This lever makes a crawling toy's hips roll. It is fixed in the trousers and rocks in the drive frame, about 8° one way and 7° the other, twice a second, greased.

Datum: floor under the waist axis; x across, y forward, z up. The rocking axis runs along y at x = 0, z = 32.
- Frame bearings, open upward until a deck closes them: 4.14 mm bore from y = −6.2 to −4, and 7.14 mm bore from y = −29.5 to −27.3. The deck's underside is at z = 35.5.
- Trousers: 4.4 mm bosses end at z = 27 and tubes from below end at z = 24, both at (±22.5, −32), with 2.2 mm screws between them.
- Drive rod: a slot 3.45 mm wide, between z = 19.2 and 21.7, passes (−13, −8) and shifts about 1.5 mm each way along x.
- Beside the shaft: the motor's upright can, 20.1 mm across at (13, −18), reaches x = 2.95. A clutch, 14.4 mm across at (−11, −20), reaches x = −3.8. A boss under the deck, 4 mm across at (−5, −12), hangs down to z = 32.1 and reaches x = −3.

Worst load: a child pulls a foot back with 70 N, 26.5 mm aside of the axis and 19.5 mm below it. 200,000 a year.

The pull acts √(26.5² + 19.5²) = 32.9 mm from the axis, so 2.3 N m reaches the rear bearing. That decides the part. A solid 7 mm journal sees 2,300/33.7 = 68 MPa as a plain bar, slightly above acetal's 65 or so. It cannot grow, since its top is level with the deck. This is one of two weak spots, and a pull test must clear it.

Between the journals runs a cross of two 3 mm webs, deepest at the rear where the bending is. The webs' shoulders stand 0.1 mm off the inside of the bearing wall and take the 70 N along the axis.

The other weak spot is the webs' waist, 4.4 mm wide to pass the motor. At its rear end, y = −21, 0.68 of the moment is left. The sideways part alone is 0.68 × 70 × 26.5 = 1,260 N mm, and on a section modulus of 13.4 mm³ that makes 94 MPa as a plain bar, far above 65. Only the bearing wall can spare it. The shoulders before and behind the wall have 0.3 mm of play in all, or 0.44 mm with the wall's draft, and are 9.6 mm wide, so they wedge on it once the shaft has bent 2.6°, at about half of the pull. From there the wall shares the sideways moment, but no sum here shows how much it takes. The upright part, 0.68 × 70 × 19.5 = 930 N mm, stays mostly in the shaft and adds about 24 MPa at the flat web's edges. So the waist is unproven. The pull test must clear it too, on a lever milled from acetal in a case milled from ABS, before the mould is cut.

Behind the wall a solid bar, 4 mm wide, slopes down to two eyes that take the trousers' bosses. A side arm carries a 3 mm finger down through the rod's slot: 1.5 mm at 11.5 mm below the axis gives about 7° of roll, and nearly 8° when the finger's side dips, since the rod then meets the finger nearer its root.

Acetal suits the greased journals. The mould parts through the shaft's axis and steps down with the arms.

The part in FreeCAD (millimetres):

```python
"""Roll lever. A cross of webs between a thick rear journal and a thin front one; the trousers' screws clamp the eyes of its bar."""

import math
import FreeCAD as App
import Part
from FreeCAD import Vector

DRAFT = 0.6  # degrees, on bosses, wells and ribs
PLAY = 0.1
CLEAR_D = 2.4
BOSS_D = 4.4
EYE_D, EYE_RIM = 7.4, 1.5  # an eye of a lever, and the depth to which it takes its boss
KNEE_SCREWS, KNEE_Z = (22.5, -32), 24
MOTOR_AT = (13, -18)
CASE_BACK = -29.5
NOSE_FRONT = -4
BEARING_T = 2.2
ROLL_Z, ROLL_D, REAR_ROLL_D, FINGER_AT, FINGER_D, BAR_Y, BAR_T = 32, 4, 7, (-13, -8), 3, -33.5, 3
SPINE_W, SPINE_TOP, SPINE_LOW = (2.2, 4.8, 6.5), (2.3, 3), (2.3, 4.5)  # the roll lever's cross of webs, from its axis; front to rear
BAR_W = 4
ROD_Z = 19.2
ROD_T = 2.5


def tan(degrees):
    return math.tan(math.radians(degrees))


def pair(x, *rest):
    return [(-x, *rest), (x, *rest)]


def polygon(points):
    """A closed wire through the points."""
    return Part.makePolygon([Vector(*p) for p in points + points[:1]])


def post(at, z0, z1, d):
    """A boss, pin or hole along z: d across at z0, and widening with the draft toward z1."""
    return Part.makeCone(d / 2, d / 2 + abs(z1 - z0) * tan(DRAFT), abs(z1 - z0), Vector(*at, z0), Vector(0, 0, z1 - z0))


def rod(at, z0, z1, d):
    """A plain round seat or journal along z."""
    return Part.makeCylinder(d / 2, abs(z1 - z0), Vector(*at, min(z0, z1)))


def lead_in(at, z, way, d, size=0.3):
    """The chamfer at the mouth of a hole that runs from z along way."""
    return Part.makeCone(d / 2 + 2 * size, d / 2 - size, 3 * size, Vector(*at, z - way * size), Vector(0, 0, way))


def eye_seat(at, z):
    """The seat in a lever's eye for a boss that ends at z, with its lead-in."""
    return rod(at, z, z + 2 * EYE_RIM, BOSS_D + 2 * PLAY).fuse(lead_in(at, z + EYE_RIM, -1, BOSS_D + 2 * PLAY, 0.4))


BAR_DROP = [(4, ROLL_Z), (KNEE_SCREWS[0] - EYE_D / 2, KNEE_Z + BAR_T / 2)]  # the roll lever's arms slope down between these places


def sloped_bar(reach):
    """All that lies between the top and the underside of the finger's arm on the roll lever."""
    middle = [(-reach, BAR_DROP[1][1]), *[(-x, z) for x, z in BAR_DROP[::-1]], *BAR_DROP, (reach, BAR_DROP[1][1])]
    outline = polygon([(x, 0, z + BAR_T / 2) for x, z in middle] + [(x, 0, z - BAR_T / 2) for x, z in middle[::-1]])
    return Part.Face(outline).extrude(Vector(0, -40, 0))


def bar_section(x, z):
    """A section of the roll lever's bar, which is widest at height z."""
    side = [(BAR_W / 2 - abs(up - z) * tan(DRAFT), up) for up in (KNEE_Z, z, z + BAR_T)]
    return polygon([(x, BAR_Y + half, up) for half, up in side] + [(x, BAR_Y - half, up) for half, up in side[::-1]])


front, back, behind = NOSE_FRONT - BEARING_T - PLAY, CASE_BACK + BEARING_T + PLAY, CASE_BACK - 2 * PLAY

# the finger's arm
x, y = FINGER_AT
r = (FINGER_D + 0.3) / 2
slot = Part.Wire([
    Part.LineSegment(Vector(x, y - r, KNEE_Z), Vector(0, y - r, KNEE_Z)).toShape(),
    Part.Arc(Vector(0, y - r, KNEE_Z), Vector(r, y, KNEE_Z), Vector(0, y + r, KNEE_Z)).toShape(),
    Part.LineSegment(Vector(0, y + r, KNEE_Z), Vector(x, y + r, KNEE_Z)).toShape(),
    Part.Arc(Vector(x, y + r, KNEE_Z), Vector(x - r, y, KNEE_Z), Vector(x, y - r, KNEE_Z)).toShape(),
])
arm = Part.Face(slot).extrude(Vector(0, 0, 12)).common(sloped_bar(30))

places = [*BAR_DROP, (KNEE_SCREWS[0] - 1.5, BAR_DROP[1][1])]
lever = Part.makeLoft([bar_section(x, z) for x, z in [*[(-x, z) for x, z in places[::-1]], *places]], True, True)

eyes = []
for at in pair(*KNEE_SCREWS):  # the eyes' rims taper, to clear the trousers
    eyes += [rod(at, KNEE_Z, KNEE_Z + BAR_T, EYE_D), Part.makeCone(EYE_D / 2, EYE_D / 2 - 0.55, EYE_RIM, Vector(*at, KNEE_Z + BAR_T))]
lever = lever.fuse(eyes).removeSplitter()
for at in pair(*KNEE_SCREWS):
    lever = lever.cut(eye_seat(at, KNEE_Z + BAR_T).fuse(rod(at, KNEE_Z, KNEE_Z + BAR_T, CLEAR_D)))

narrow, wide, widest = SPINE_W
webs = []
# the flat web; its shoulders take a pull at the legs
for side in ([(narrow, front - 1), (narrow, MOTOR_AT[1] - 3), (wide, back + 1), (wide, back)], [(wide, behind), (widest, BAR_Y + BAR_W / 2), (widest, BAR_Y)]):
    outline = polygon([(x, y, ROLL_Z - BAR_T / 2) for x, y in side[::-1] + [(-x, y) for x, y in side]])
    webs.append(Part.Face(outline).extrude(Vector(0, 0, BAR_T)))
# the upright web
for y0, y1, k in ((back, front - 1, 0), (BAR_Y, behind, 1)):
    side = [(y0, -SPINE_LOW[1]), (y1, -SPINE_LOW[k]), (y1, SPINE_TOP[k]), (y0, SPINE_TOP[1])]
    outline = polygon([(-BAR_T / 2, y, ROLL_Z + up) for y, up in side])
    webs.append(Part.Face(outline).extrude(Vector(BAR_T, 0, 0)))
lever = lever.fuse([arm] + webs).removeSplitter()

journals = []
for y0, y1, d in ((NOSE_FRONT, front, ROLL_D), (front, front - 1, ROLL_D + 1), (back, behind, REAR_ROLL_D)):  # journals and collar
    journals.append(Part.makeCylinder(d / 2, y0 - y1, Vector(0, y1, ROLL_Z), Vector(0, 1, 0)))

finger_end = ROD_Z - 0.6 * ROD_T
finger = post(FINGER_AT, finger_end, 28.2, FINGER_D - 0.05)
finger = finger.makeChamfer(0.4, [e for e in finger.Edges if e.BoundBox.ZMax < finger_end + 0.1])

result = lever.fuse(journals + [finger]).removeSplitter()
Part.show(result)
```
